A benchtop shaker's platform rides on three upright crankshafts, all driven by one V-belt. This part takes the belt's pull to one shaft and balances part of the moving mass. Heights are from the shaft's collar, on which the part stands.

- Shaft seat: 15.98 mm across, 12.5 mm high. A flat 1 mm deep runs from 0.5 to 8.5 mm, facing away from the crank post.
- Belt: section Y, on a 72 mm datum diameter, its middle at 12 mm.
- Balance: lighter on the post's side by about 1,250 g·mm.
- Above: a bearing housing 42 mm across, underside at 13.5 mm, its axis 1.5 mm off the shaft's toward the post. Outside it, other parts begin at 18 mm.
- Below: a fixed well, 40 mm across, ends at -1.5 mm.
- Free radius: 46 mm.
- Duty: 1,200 rpm, 15 N belt tension, up to 0.16 N·m, 20,000 h.
- Quantity: 9,000 a year.

The belt runs at 12 mm, yet the bearing housing starts at 13.5 mm. So the web stops at 12 mm and only the rim goes on, to 16.5 mm, as a skirt round the housing. Its 49 mm bore alone would clear the housing by 24.5 - 21 - 1.5 = 2 mm on the post's side. There the balance slot cuts the skirt back to a radius of 28.5 mm, so the closest points are at the slot's ends, 3.4 mm clear.

For the balance I take metal away instead of adding weights. A 17 mm wide arc slot on the post's side removes about 13 cm³. At 6.6 g/cm³ that is 87 g, centred some 14.8 mm off the axis, or about 1,290 g·mm, less 80 for the set screw's hole opposite. It leaves 3.5 mm of wall at the bore and 2.8 mm under the belt groove.

The slot runs straight through, so a powder press can form it in sintered steel; at 9,000 a year this saves milling each one. Groove and bore are then turned in one chucking, to run true. The groove has the 36° standard for section Y at this diameter.

An M4 set screw bears on the shaft's flat. Its hole, at 4.5 mm, passes below the groove through the solid side, with 10 mm of thread.

CAD program (FreeCAD, mm):

```python
"""Weighted pulley."""

import FreeCAD as App
import Part
from FreeCAD import Vector
from math import cos, radians, sin, tan

SIDEWAYS = Vector(-1, 0, 0)
SEAT_D = 16
PULLEY_D = 72
BELT_Y = 12
SET_SCREW_Y = 4.5
PULLEY_T, SKIRT_H, SKIRT_BORE, LIGHT_R, LIGHT_W, LIGHT_ANGLE = 12, 4.5, 49, 20, 17, 130
DATUM_W = 5.3
V_RIM = 1.6
V_DEPTH = 4.7
V_ANGLE = 36
SET_SCREW_REACH = 18
TAP_ROOM = 5


def v_section(r, angle, out=V_RIM + 1, deep=V_DEPTH):
    """Corners (radius, height) of a V about the datum radius r."""
    k = tan(radians(angle / 2))
    return [(r + h, s * (DATUM_W / 2 + h * k)) for h, s in ((out, 1), (-deep, 1), (-deep, -1), (out, -1))]


def arc_slot(r, width, angle, height):
    """Round-ended slot along an arc about the origin, centred on +x."""
    a = radians(angle / 2)
    inner, outer = r - width / 2, r + width / 2
    c, s = cos(a), sin(a)
    tip_x, tip_y = r * c - width / 2 * s, r * s + width / 2 * c
    wire = Part.Wire([
        Part.Arc(Vector(outer * c, -outer * s, 0), Vector(outer, 0, 0), Vector(outer * c, outer * s, 0)).toShape(),
        Part.Arc(Vector(outer * c, outer * s, 0), Vector(tip_x, tip_y, 0), Vector(inner * c, inner * s, 0)).toShape(),
        Part.Arc(Vector(inner * c, inner * s, 0), Vector(inner, 0, 0), Vector(inner * c, -inner * s, 0)).toShape(),
        Part.Arc(Vector(inner * c, -inner * s, 0), Vector(tip_x, -tip_y, 0), Vector(outer * c, -outer * s, 0)).toShape(),
    ])
    return Part.Face(wire).extrude(Vector(0, 0, height))


def pulley_blank(stock=0):
    """The slot lightens the post's side by 1250 g mm: three pulleys balance 2.5 kg on the orbit, the tray's group and 1.3 kg on it."""
    height = PULLEY_T + SKIRT_H
    blank = Part.makeCylinder(PULLEY_D / 2 + V_RIM, height)
    blank = blank.cut(Part.makeCylinder(SEAT_D / 2 - stock, height))
    blank = blank.cut(arc_slot(LIGHT_R, LIGHT_W, LIGHT_ANGLE, height))
    # the skirt stands round the bearing housing
    return blank.cut(Part.makeCylinder(SKIRT_BORE / 2, SKIRT_H, Vector(0, 0, PULLEY_T)))


pulley = pulley_blank()

corners = [Vector(r, 0, BELT_Y + h) for r, h in v_section(PULLEY_D / 2, V_ANGLE)]
groove = Part.Face(Part.makePolygon(corners + corners[:1]))
pulley = pulley.cut(groove.revolve(Vector(0, 0, 0), Vector(0, 0, 1), 360))

set_screw = Vector(0, 0, SET_SCREW_Y)
pulley = pulley.cut(Part.makeCylinder(2, PULLEY_D, set_screw, SIDEWAYS))  # M4
pulley = pulley.cut(Part.makeCylinder(TAP_ROOM / 2, PULLEY_D, set_screw + SIDEWAYS * SET_SCREW_REACH, SIDEWAYS))

result = pulley
Part.show(result)
```
